When power fails in a small robot joint, a spring pushes a pin into this part to stop the motor. The part should then stand still while the rotor slips to rest between friction linings.
- It runs loose on a 48 mm rotor.
- A lining lies on each side, 48.4 mm inside and 54 mm outside, pressed with 10 N. The linings run dry, with friction 0.35.
- The 3 mm pin works at 29 mm radius, parallel to the axis, and reaches 1.3 mm past the near face.
- The rotor turns at 375 rpm, and the pin needs 10 ms to drop in.
- It must be caught within 60° of rotor travel.
- A fixed rim of 63.4 mm bore surrounds it.
- The pin sees about 6 N once the rotor slips.
- 200 a year.

The rotor turns 22.5° in the 10 ms that the pin needs. Catching within 60° leaves 37.5° for the pitch, which needs at least ten teeth, and the 10 ms limits how many fit. With ten, each 3 mm wide, the pitch at the pin's radius is 18.2 mm. Less tooth and pin, 12.2 mm stays free, and at 1.14 m/s that passes in 10.7 ms. The pin therefore has time to drop, and if it lands on a tooth, the star turns up to 36° more. That makes 58.5° in all. Eight teeth would allow 67.5°, 7.5° too far, and ten teeth 4 mm wide would leave the pin only 9.9 ms.

It is a flat ring cut by laser from 1.2 mm stainless sheet, so the pin passes through its full thickness. Stainless needs no coating, which would wear off under the linings. Edges are deburred so that they don't cut the linings.

The bore is 48.2 mm, so it turns freely on the rotor. The ring is 54 mm across, like the linings, and leaves 0.5 mm beside the pin. The teeth reach out to 62 mm, beyond the pin and 0.7 mm short of the rim.

CAD program (build123d, mm):

```python
"""Brake star 80. The pin comes from +z; the near face lies at z = -5.9."""

from itertools import accumulate
from types import SimpleNamespace
from build123d import *

SLIP = 0.2
SMALL = SimpleNamespace(
    r=40, length=68, ring=6, wall=2, screw_r=35, screw_l=55, ring_bore=29.5, ring_face=2.6,
    bearing=(50, 61, 5), clamp_gap=0.15, front=-1, carrier=51, rear=65, recess_r=31,
    cup_r=30, cup_wall=0.8, diaphragm=3.5, boss=9, dowel=(4, 10, 4), balls=2.5, bell_r=24, collar_r=27, peg=1.6, brake_r=29, wave=(2.5, 0.3, 3),
    stator_r=20, stack=10, slots=12, poles=14, motor_torque=0.16, rated=3, peak=6)
COLLAR_Z, COLLAR_T, LINING_T, STAR_T, PRESSURE_T, WAVE_H = -8.6, 1, 0.5, 1.2, 0.5, 1
LINING_Z, STAR_Z, STAR_BACK, PRESSURE_Z, WAVE_Z, SNAP_Z = accumulate((COLLAR_Z + COLLAR_T, LINING_T, STAR_T, LINING_T, PRESSURE_T, WAVE_H))
STAR_TEETH = 10  # caught within 58.5 degrees
STAR_TOOTH_W = 3  # leaves each gap open for 10.7 ms
STAR_REACH = 2
BRAKE_ANGLE = 315
CUT = Mode.SUBTRACT
j = SMALL

with BuildPart() as star:
    with BuildSketch(Plane.XY.offset(STAR_Z)):
        Circle(j.collar_r)
        with PolarLocations(j.collar_r, STAR_TEETH, 180 / STAR_TEETH + BRAKE_ANGLE):
            RectangleRounded(2 * (j.brake_r + STAR_REACH - j.collar_r), STAR_TOOTH_W, 0.5)
        Circle(j.bell_r + SLIP / 2, mode=CUT)
    extrude(amount=STAR_T)

result = star.part
```
